- Closes a carrier's body round two lifting jacks, against dust and swarf. It comes off for service, after the deck, the jacks' heads and the columns' own grease nipples.
- Origin: midway between the jacks; x points to the vehicle's end. Supports share one level, and the jacks' tops lie 3 mm lower.
- Neighbouring lids end at x −105 and begin again at x 108.5.
- At x −105, moving motor cables come within 15 mm of the supports' level from below, and the lowered deck's ribs within 27 mm from above.
- Side ledges: from y ±243 outward, with M5 nuts at (−65, ±253).
- A rib's edge: M5 threads at (100, ±180).
- Moving through it at (0, ±190): columns Ø80, and Ø30 shafts 70 mm to either side of each.
- Felt wipers, 184 × 100 mm and 4 mm thick, lie round these on the jacks. The cover must press them down to 3 mm.
- Grease nipples, 11 mm across flats, at (26, 232) and (−26, −232), greased with the cover on. A notch in the felt, 13 mm wide, runs from each to the jack's side.
- 200 a year.

This is a flat lid with holes and one fold, so it is laser-cut from 2 mm DC01, bent on a press brake and painted. At 200 a year no tool of its own would pay.

**Outline.** It measures 212.5 × 530 mm. Half a millimetre stays free to each neighbouring lid, or 0.9 mm where the fold's bend rounds the edge, and the sides lap 22 mm over the ledges.

**Moving parts.** The columns pass through 84 mm holes and the shafts through 34 mm ones. That is 2 mm all round, so nothing rubs on steel. The felt below closes these gaps, and the sheet round the holes presses it down by about 1 mm. It needs a fold for that, as the screws show.

**Screws.** Four M5 in 5.5 mm holes: two into the ledges and two into the rib. They hold the sheet down at the ledges and the rib, but its edge at x −104.5 is free over the 506 mm between the ledge screws. Even soft felt, squeezed by a quarter, pushes back with some 0.02 N/mm², or 220 N a wiper. Half of that would lift this side of a flat sheet by 1 mm at the wipers' inner edges if its ends were clamped rigidly, and by 10 mm if they tilted freely, so the felt wouldn't be pressed to 3 mm there. This edge therefore has a fold 20 mm high over all, pointing up, along its whole length. It makes that side some 50 times as stiff: even with freely tilting ends it lifts by only some 0.2 mm, less than felt varies in thickness. The fold stays 7 mm below the lowered deck's ribs. Pointing down, it would press on the motor cables.

**Greasing.** Two 16 mm holes clear the nipples' corners by 1.6 mm, and a grease gun's mouthpiece grips above the sheet. They lie diagonally, as the nipples do, and end level with the felt. Holes of 20 mm would each cut 2.6 mm into the column's hole beside them and reach 2 mm past felt and jack, where swarf could fall into the body. At 16 mm they still cut 0.6 mm into the column's hole, but over felt. Swarf can still slip through the felt's notch and over the jack's edge. The felt must therefore change too, and its designer is asked for an 11 mm hole instead of the notch, tight round the nipple's hexagon, which leaves 2.5 mm of felt at the edge.

The part in CadQuery (millimetres):

```python
"""End cover. The origin is the vehicle's middle, so the point midway between the jacks is x = 900; the underside is z = 0."""

import cadquery as cq

SHEET = 2
FOLD_H = 20  # over all; it keeps the felt from bending the edge up, and clears the lowered deck's ribs
SEAM = 0.5
CAP_X = 1008
COVER_Y = 265
COVER_SCREW_Y = 253
COVER_INSET = 40
SPLIT_X = 795  # the cover over a drive module comes off without the one round the jacks
RIB_X = 1000
RIB_SCREW_Y = 180
JACK_X = 900
JACK_Y = 190
CHAMBER_D = 84
WELL_WAY_AT = (26, 42)
NIPPLE_ROOM = 16  # ends level with felt and jack
GUIDE_X = 70
GUIDE_ROOM = 34


def shifted(points, x, y=0):
    return [(u + x, v + y) for u, v in points]


def both_ends(points):
    return points + [(-x, -y) for x, y in points]


CLEAR = {3: 3.4, 4: 4.5, 5: 5.5, 6: 6.6, 8: 9, 10: 11, 12: 13.5, 16: 17}
END_COVER_SCREWS = [(x, side * y) for x, y in ((SPLIT_X + COVER_INSET, COVER_SCREW_Y), (RIB_X, RIB_SCREW_Y)) for side in (-1, 1)]
GUIDES = [(-GUIDE_X, 0), (GUIDE_X, 0)]
JACK_SPOTS = [(JACK_X, side * JACK_Y) for side in (1, -1)]

EDGE_X = SPLIT_X + SEAM

part = (
    cq.Workplane("XZ")
    .polyline([
        (EDGE_X, 0),
        (CAP_X, 0),
        (CAP_X, SHEET),
        (EDGE_X + SHEET, SHEET),
        (EDGE_X + SHEET, FOLD_H),
        (EDGE_X, FOLD_H),
    ])
    .close()
    .extrude(COVER_Y, both=True)
)
for inset, r in ((0, 2 * SHEET), (SHEET, SHEET)):  # the bend, outside and inside
    part = part.edges(cq.selectors.NearestToPointSelector((EDGE_X + inset, 0, inset))).fillet(r)

result = (
    part.copyWorkplane(cq.Workplane("XY", origin=(0, 0, SHEET)))
    .pushPoints(END_COVER_SCREWS)
    .hole(CLEAR[5])
    .pushPoints(JACK_SPOTS)
    .hole(CHAMBER_D)
    .pushPoints([p for at in JACK_SPOTS for p in shifted(GUIDES, *at)])
    .hole(GUIDE_ROOM)
    .pushPoints(shifted(both_ends(shifted([WELL_WAY_AT], 0, JACK_Y)), JACK_X))
    .hole(NIPPLE_ROOM)
)
```
